Job shops use small round dies in a turret punch press, and this one is for 10 mm holes. It has to fit holders that take the dies they already own.

- Pocket: 25.42 mm in diameter. The die's top must stand 30.2 mm above the pocket's floor, which has a 16 mm hole for the slugs. A keyway 5 mm wide also cuts the floor; it runs outward from a round end 8.7 mm from the pocket's axis.
- An M6 set screw presses on the die's side, 20 mm below its top.
- Punch: 10 mm in diameter; it enters the die by 3 mm.
- Sheet: usually 2 mm mild steel, for which the cutting clearance is chosen.
- Worst load, in 6 mm sheet: π·10·6·320 = 60 kN, plus 2 kN from the stripper spring.
- Slugs must fall freely. The cutting edge will be reground.
- 60 a year.

Outside, the holder leaves no choice: 25.4 mm in diameter and 30.2 mm high. What remains is the opening and the steel.

D2 is hardened and ground, because the edge must stay sharp against sheet steel. The die is round throughout, so it is simply turned first.

The opening is 10.3 mm. That is 0.15 mm of clearance a side, and in total 15% of a 2 mm sheet; 6 mm sheet is cut much tighter than that. The opening keeps its size for 8 mm, so it stays the same when the top is reground. Below that it widens to 13 mm, where slugs come free. This is narrower than the 16 mm hole in the holder, so they meet no ledge on the way down.

Both outer rims have a 1 mm chamfer. The die therefore rests on a ring from 16 to 23.4 mm. Less the keyway in the holder's floor that is about 217 mm², and 62 kN over it is 286 N/mm².

The part in CadQuery (millimetres):

```python
"""Die A."""

import cadquery as cq

# thick turret tooling
point = 10
die = 25.4

DIE_HEIGHT = 30.2
DIE_CLEARANCE = 0.3
DIE_LAND = 8

lead = 1
clearing = point + 3

result = (
    cq.Workplane("XY")
    .circle(die / 2)
    .extrude(-DIE_HEIGHT)
    .edges("%CIRCLE")
    .chamfer(lead)
    .faces("<Z")
    .workplane(centerOption="CenterOfBoundBox")
    .cboreHole(point + DIE_CLEARANCE, clearing, DIE_HEIGHT - DIE_LAND)
)
```
